A coil inserting machine stands in a workshop on a welded steel body. This part is the upright in each front corner. Heights are from the shop floor, depths from the body's front face, widths from its middle.

- Below: a foot plate, top at 73.9 mm. The foot's stud is 95 mm deep and 299 mm out.
- Above: a sloping bar, cut level at 790 mm, 12.7 to 56.7 mm deep.
- In front: a 4.8 mm plate. Behind: two rails, centred 179 and 510 mm high.
- Room: 293 mm (front door opening) to 325.2 mm (side plate) wide, and up to 93 mm deep.
- In the left corner, four M5 hinge screws come 1.7 mm through the front plate, 309 mm out, at heights of 225, 261, 629 and 665 mm.
- Load: the 850 kg machine can rock onto two diagonal feet, which puts 4.2 kN on one stud.
- 120 a year.

The post must fit a strip 32.2 mm wide and carry a foot that stands well behind it. I use S235 tube, 31.75 x 50.8 mm with 4.76 mm walls, sawn square to 716.1 mm and welded in. The narrow side goes across, so the post stays out of the door opening. The deep side runs fore and aft, which is the way the foot bends it most.

The stud is 95 - 30 = 65 mm behind the tube's middle. At the vent hole that gives 4,170 N x 65 mm / 7,200 mm3 = 38 MPa. The direct load and the stud's 10 mm offset sideways add about 14 MPa, which is still far below the 235 MPa yield.

The hinge screws would strike the tube's front wall before they were tight, so it has four 9 mm holes there. They lie on the centreline, and one post serves both corners. A 4 mm hole, 20 mm above the lower end, lets hot gas out while the ends are welded.

The part in OpenSCAD (millimetres):

```openscad
// Front post. Origin in the middle of its lower end, 73.9 mm above the floor; z up, y to the rear.

$fn = 96;

TUBE = 50.8;  // frame tubes
TUBE_W = 31.75;
TUBE_WALL = 4.76;
TUBE_R = 6;
CLEAR_8 = 9;
SHOULDER_Z = 790;
FOOT_PLATE_Z = 58;
FOOT_PLATE_T = 15.88;
LEG_Z = FOOT_PLATE_Z + FOOT_PLATE_T;
VENT_HOLE = 4;
HINGE_HOLE_Y = 18;
FRONT_HINGE_Z = [243, 647];
eps = 0.01;

module rect(w, h, r) {
    offset(r = r)
        square([w - 2 * r, h - 2 * r], center = true);
}

module tube(w, h, length, wall = TUBE_WALL, r = TUBE_R) {
    linear_extrude(length)
        difference() {
            rect(w, h, r);
            rect(w - 2 * wall, h - 2 * wall, r - wall);
        }
}

// A hole along y through the wall that starts at y
module drill(d, y, z) {
    translate([0, y - eps, z])
        rotate([-90, 0, 0])
            cylinder(d = d, h = TUBE_WALL + 2 * eps);
}

difference() {
    tube(TUBE_W, TUBE, SHOULDER_Z - LEG_Z);

    // room for the tips of the hinge screws
    for (middle = FRONT_HINGE_Z, side = [-1, 1])
        drill(CLEAR_8, -TUBE / 2, middle + side * HINGE_HOLE_Y - LEG_Z);

    drill(VENT_HOLE, TUBE / 2 - TUBE_WALL, 20);
}
```
